This is the fixed iron of a two-pole, 230 V, 50 Hz hoist motor that gives 3.9 N m at 2500 rpm. On the motor axis turns a rotor of 70.8 mm diameter, with a gap of 0.6 mm all round; from its rear end, the first 14 mm are poles that must also receive flux, to open a brake, and the next 71 mm are the rotor core. Two like phases have 12 coil sides each, one to a slot, and each side has 36 wires of 1.12 mm, a 0.25 mm film round it and a closing strip of 4.6 x 0.8 mm. An aluminium shell with a 135 mm bore is dropped over the iron at 180 °C and must still grip it at 130 °C, when a thermal switch stops the motor. Plan for 30,000 a year.

Changing flux would heat solid iron, so the core is a stack of 170 laminations of 0.5 mm electrical steel, stamped and interlocked in the die. Its length of 85 mm covers the rotor core and the brake poles: 71 + 14.

There are 24 slots, one for each coil side. Their sides keep every tooth 4.4 mm wide, so no part of a tooth saturates first. A slot has about 86 mm², of which 36 wires fill 41%; its 2.4 mm mouth lets the wire in.

The yoke behind the slots is 17.1 mm deep. The 12 teeth of a pole carry 12 × 4.4 × 2/π = 33.6 mm worth of iron, and half of that flux turns each way, which asks for 16.8.

The outside is 135.2 mm, 0.2 over the shell's bore. At 130 °C the aluminium has grown about 0.16 mm more than the steel, so it still grips. This diameter is ground with the core on a mandrel in its 72 mm bore, which keeps the air gap even.

The model, in CadQuery:

```python
"""Stator core."""

from math import cos, pi, radians, sin, tan
import cadquery as cq

STATOR_SHRINK = 0.2
STATOR_LENGTH = 85
STATOR_D = 135
STATOR_BORE = 72
STATOR_SLOTS = 24
SLOT_R = (37.2, 50.5)
SLOT_MOUTH = 2.4
STATOR_TOOTH = 4.4


def polar(radius, angle):
    return radius * cos(radians(angle)), radius * sin(radians(angle))


def slot_side(x):
    """Half the width of a stator slot, between teeth of even width."""
    half_pitch = pi / STATOR_SLOTS
    return x * tan(half_pitch) - STATOR_TOOTH / 2 / cos(half_pitch)


def slot_round():
    """Centre and radius of a slot's round bottom."""
    centre = (SLOT_R[1] + STATOR_TOOTH / 2) / (1 + sin(pi / STATOR_SLOTS))
    return centre, SLOT_R[1] - centre


def stator_slot(near):
    centre, radius = slot_round()
    x, y = polar(radius, 90 + 180 / STATOR_SLOTS)
    return (
        cq.Workplane("XY")
        .moveTo(centre + x, -y)
        .threePointArc((centre + radius, 0), (centre + x, y))
        .lineTo(near, slot_side(near))
        .lineTo(near, -slot_side(near))
        .close()
        .extrude(STATOR_LENGTH)
        .edges("|Z")
        .edges("<X")
        .fillet(0.3)
    )


def stator_slots(near):
    mouth = (
        cq.Workplane("XY")
        .center(STATOR_BORE / 2, 0)
        .rect(4, SLOT_MOUTH)
        .extrude(STATOR_LENGTH)
    )
    slot = stator_slot(near).union(mouth).solids().val()
    return (
        cq.Workplane("XY")
        .polarArray(0, 0, 360, STATOR_SLOTS)
        .eachpoint(lambda loc: slot.moved(loc))
    )


outside_d = STATOR_D + STATOR_SHRINK

slots = stator_slots(SLOT_R[0])
core = (
    cq.Workplane("XY")
    .circle(outside_d / 2)
    .circle(STATOR_BORE / 2)
    .extrude(STATOR_LENGTH)
    .cut(slots)
)

result = core
```
